The crane hook takes hold of a vacuum glass lifter here. Each lifter has two such points, so 600 are needed a year.

- Hooks and shackles measure up to 35 mm across.
- It joins a square steel tube, 50 x 50 mm with 3 mm walls, at the middle of one side. The tube is also a vacuum vessel and must stay airtight.
- Hanging load: 3.24 kN, straight out from the tube.
- While a pane is raised from flat, the hook pulls 2.76 kN square to the first direction and to the tube's length.
- It may reach 125 mm out from the tube; beyond that it would stick out past the suction cups.
- Hook changes are frequent, so no sharp edge may meet the hook.

The sideways pull decides the shape. The hook then lies under the rim outside the slot, whose middle is 72.5 mm out from the tube, so it brings 2,760 x 72.5 = 200 N m, too much to leave to one 3 mm wall. A tongue 80 mm wide therefore runs 50 mm through the tube, to be welded at both walls. Just inside the first wall it sees 2,760 x 74 / (80 x 10² / 6) = 153 MPa, which S355 carries.

The profile is flat, so it is laser-cut from 10 mm plate. The slot is 36 x 50 mm, with 17 mm of metal round its outer end. Straight pull there is 3,237 / (2 x 17 x 10) = 9.5 MPa. The foot spreads to 120 mm to lengthen the weld, and the eye reaches 81 mm out.

Both slot edges get a 1 mm chamfer for the hook. In the sideways pull the hook bears on the outer edges of the round end too, and left sharp they would break the brief. They get the same 1 mm chamfer, on both faces, and it runs on down the flanks to the shoulders. The tongue's end gets 2 mm for its weld.

CAD program (build123d, mm):

```python
"""Lifting eye."""

import math
from build123d import *

TUBE = 50
WELD_CHAMFER = 2
EYE_BASE, EYE_SHOULDER, EYE_R, EYE_T, EYE_CHAMFER = 120, 12, 35, 10, 1
EYE_SLOT_W, EYE_SLOT_L, EYE_SLOT_AT = 36, 50, 39  # takes a hook or shackle up to 35
EYE_CROWN = EYE_SLOT_AT + (EYE_SLOT_L - EYE_SLOT_W) / 2
TONGUE_W = 80  # each eye passes through its tube and is seal-welded to both walls


def lean(half_base, shoulder, centre, radius):
    """The angle at which a lug's flank leaves its crown."""
    return math.atan2(shoulder - centre, half_base) + math.acos(radius / math.hypot(half_base, centre - shoulder))


def crowned(half_base, shoulder, centre, radius, plane=Plane.XY):
    """A lug: it rises square to its shoulders, then on tangents to a round crown."""
    angle = lean(half_base, shoulder, centre, radius)
    x, y = radius * math.cos(angle), centre + radius * math.sin(angle)
    side = [(half_base, 0), (half_base, shoulder), (x, y)]
    with BuildSketch(plane) as outline:
        with BuildLine():
            Polyline(*[(-u, v) for u, v in side[::-1]], *side)
            ThreePointArc((x, y), (0, centre + radius), (-x, y))
        make_face()
    return outline.sketch


def eye_outline():
    with BuildSketch() as outline:
        add(crowned(EYE_BASE / 2, EYE_SHOULDER, EYE_CROWN, EYE_R))
        Rectangle(TONGUE_W, TUBE, align=(Align.CENTER, Align.MAX))
        with Locations((0, EYE_SLOT_AT)):
            SlotOverall(EYE_SLOT_L, EYE_SLOT_W, rotation=90, mode=Mode.SUBTRACT)
    return outline.sketch


with BuildPart() as eye:
    extrude(eye_outline(), EYE_T)
    chamfer([e for face in eye.faces().filter_by(Plane.XY) for e in face.inner_wires()[0].edges()], EYE_CHAMFER)
    chamfer(eye.edges().filter_by(GeomType.CIRCLE).sort_by(SortBy.RADIUS)[-2:], EYE_CHAMFER)  # the round end, and on down its flanks
    chamfer(eye.edges().filter_by(Axis.X).group_by(Axis.Y)[0], WELD_CHAMFER)

result = eye.part
```
